Please design the front wall of a 403 V battery pack. It carries the switchgear inside and the sockets outside, and must insulate and not feed a fire.

Heights are from the pack's underside, widths from its middle. The wall stands on a 3 mm base plate and ends at 280 mm. Side covers lie 76 mm out.
- Inside: two contactors, 37 mm either side, each with M5 screws at 20 and 90 mm; a circuit board on M3 standoffs, 63 mm either side, at 210 and 270 mm.
- Outside: two power sockets, bodies 64 × 32 mm, at 125 and 175 mm, with M5 screws 40 mm either side; one M12 signal socket, 61 mm to the craft's left, at 150 mm.
- Covers, lid and base are held by 3.5 mm tapping screws into the wall's edges: the covers' at 35 and 215 mm, the lid's and the base's 50 mm either side.

Plugs are pushed and pulled by hand, at about 100 N. Six a year.

A metal wall would need insulation behind every terminal, so I use flame-rated polycarbonate sheet. At six a year it is routed, not moulded.

The edge screws set the thickness. In 10 mm sheet a 2.8 mm pilot hole keeps 3.6 mm of plastic on each side. It also gives the M5 screws two diameters of thread, so contactors and sockets need no nuts that could drop among live bars.

The wall is 152 × 277 mm. Two windows of 65 × 33 mm let the socket bodies through with 0.5 mm all round, and 17 mm of wall stays between them. Eight pilot holes, 14 mm deep, enter the edges: two in each side, two at the top, two at the bottom. All holes are drilled and tapped in one jig, so contactors and sockets line up with the copper bars that join them.

The model, in CadQuery:

```python
"""Pack front panel, lying on its outer face: x runs to the craft's right, y up from the pack's underside."""

import cadquery as cq

SIDES = (-1, 1)  # left and right
PACK_W = 152
PACK_H = 280
PACK_BASE = (202, 3)
PANEL_T = 10
WALL_R = 2
CONTACTOR_Y = 37
CONTACTOR_Z = 55
CONTACTOR_EARS = 70
HEADER_Z = (125, 175)
HEADER = (64, 32)
HEADER_SCREWS = 80
PACK_BOARD_HOLES = (126, 60)
PACK_BOARD_Z = 240
LINK_AT, LINK_SOCKET = (-61, 150), (12, 16, 14)  # M12 socket: thread, length outside and inside
COVER_SCREW_Z = (35, 215)
COVER_SCREW_Y = 50
COVER_PILOT = (2.8, 14)


def oblong(length, width, x=0, y=0):
    return [(x + s * length / 2, y + t * width / 2) for s, t in ((-1, -1), (1, -1), (1, 1), (-1, 1))]


def wall_holes(plane, origin, points, depth):
    """Pilot holes for the cover screws, running into the panel from one of its edges."""
    return cq.Workplane(plane, origin=origin).pushPoints(points).circle(COVER_PILOT[0] / 2).extrude(depth)


CONTACTOR_SCREWS = oblong(2 * CONTACTOR_Y, CONTACTOR_EARS, 0, CONTACTOR_Z)
HEADER_HOLES = [(s * HEADER_SCREWS / 2, z) for z in HEADER_Z for s in SIDES]
PACK_STANDOFFS = oblong(*PACK_BOARD_HOLES, 0, PACK_BOARD_Z)
SIDE_SCREWS = [(z, 0) for z in COVER_SCREW_Z]
END_SCREWS = [(s * COVER_SCREW_Y, 0) for s in SIDES]


def make_front_panel():
    panel = (
        cq.Workplane("XY")
        .center(0, (PACK_H + PACK_BASE[1]) / 2)
        .rect(PACK_W, PACK_H - PACK_BASE[1])
        .extrude(PANEL_T)
        .edges("|Z")
        .fillet(WALL_R)
    )
    threads = (
        cq.Workplane("XY")
        .pushPoints(CONTACTOR_SCREWS + HEADER_HOLES)
        .circle(5 / 2)
        .extrude(PANEL_T)
        .pushPoints(PACK_STANDOFFS)
        .circle(3 / 2)
        .extrude(PANEL_T)
        .pushPoints([LINK_AT])
        .circle(LINK_SOCKET[0] / 2)
        .extrude(PANEL_T)
    )
    headers = (
        cq.Workplane("XY")
        .pushPoints([(0, z) for z in HEADER_Z])
        .rect(HEADER[0] + 1, HEADER[1] + 1)
        .extrude(PANEL_T)
        .edges("|Z")
        .fillet(5)
    )
    depth = COVER_PILOT[1]
    return (
        panel.cut(threads)
        .cut(headers)
        .cut(wall_holes("YZ", (-PACK_W / 2, 0, PANEL_T / 2), SIDE_SCREWS, depth))
        .cut(wall_holes("YZ", (PACK_W / 2, 0, PANEL_T / 2), SIDE_SCREWS, -depth))
        .cut(wall_holes("XZ", (0, PACK_H, PANEL_T / 2), END_SCREWS, depth))
        .cut(wall_holes("XZ", (0, PACK_BASE[1], PANEL_T / 2), END_SCREWS, -depth))
    )


result = make_front_panel()
```
